This ring holds the window of a dial gauge on its case, and must go on and come off by hand, at about 50 N, many times without wearing loose. The painted steel case is 52 mm in diameter, with five ribs that run 5.5 mm back from its rim and whose crests lie on a 52.44 mm circle; the window, 52 mm across, has its front face 1.55 mm ahead of the rim, and the scale below it is 42 mm in diameter and must be seen whole. Neighbouring gauges leave 60 mm of diameter; indoor use, 200,000 a year.

To be reusable, the ring must grip by springing and not by being folded over. Drawn steel DC01, 0.5 mm thick, is thin enough to give between the five ribs. The bore is 52.3 mm bare and 52.26 mm with 0.02 mm of paint, so it is 0.18 mm tight on the crests and clear of the case elsewhere. The 50 N is an estimate to be tested.

A chamfer coined inside the mouth, 0.2 mm deep and 0.8 mm long, opens it to more than the ribs' circle, so the ring starts without scraping. The skirt reaches 7.5 mm behind the case's rim and covers the ribs.

In front, the lip slopes inward at 30 degrees and bears on the window at its inner edge. Its 45.6 mm opening shows the whole scale. The outside is 53.3 mm, within the 60 mm that the neighbours leave.

The part in FreeCAD (millimetres):

```python
"""Bezel. z runs forward from the back of the case, whose rim lies at CASE_H."""

from math import cos, radians, sin, tan

import FreeCAD as App
import Part
from FreeCAD import Vector

CASE_H = 25.5
SHELL_T = 0.5
BEZEL_Z, BEZEL_R, BEZEL_OPENING, LIP_ANGLE = 18, 1.6, 45.6, 30
BEZEL_BORE, LEAD_IN, LEAD_L = 52.3, 0.2, 0.8  # a chamfer inside the mouth leads over the ribs
WINDOW_T = 1.5
WINDOW_Z = CASE_H + 0.05


def bezel_form(inset, start=BEZEL_Z):
    """The solid inside the bezel's outer or inner skin; its lip slopes in and bears on the window."""
    outer, inner = BEZEL_BORE / 2 + SHELL_T - inset, BEZEL_OPENING / 2 + inset * tan(radians(LIP_ANGLE / 2))
    lip = WINDOW_Z + WINDOW_T + SHELL_T - inset
    lead = LEAD_IN * (BEZEL_Z + LEAD_L - start) / LEAD_L if inset else 0

    # the rounded corner between the wall and the lip
    slope = radians(LIP_ANGLE)
    corner = lip + (outer - inner) * tan(slope)
    r = BEZEL_R - inset
    setback = r / tan(radians((90 - LIP_ANGLE) / 2))
    middle = radians((90 + LIP_ANGLE) / 2)
    wall_end = Vector(outer, 0, corner - setback)
    arc_middle = Vector(outer - r + r * cos(middle), 0, corner - setback + r * sin(middle))
    lip_end = Vector(outer - setback * cos(slope), 0, corner - setback * sin(slope))

    outline = Part.makePolygon([
        lip_end,
        Vector(inner, 0, lip),
        Vector(0, 0, lip),
        Vector(0, 0, start),
        Vector(outer + lead, 0, start),
        Vector(outer, 0, BEZEL_Z + LEAD_L),
        wall_end,
    ])
    arc = Part.Arc(wall_end, arc_middle, lip_end).toShape()
    section = Part.Face(Part.Wire(outline.Edges + [arc]))
    return section.revolve(Vector(0, 0, 0), Vector(0, 0, 1), 360)


bezel = bezel_form(0).cut(bezel_form(SHELL_T))
bezel = bezel.cut(Part.makeCylinder(BEZEL_OPENING / 2, CASE_H, Vector(0, 0, BEZEL_Z)))

result = bezel.removeSplitter()
Part.show(result)
```
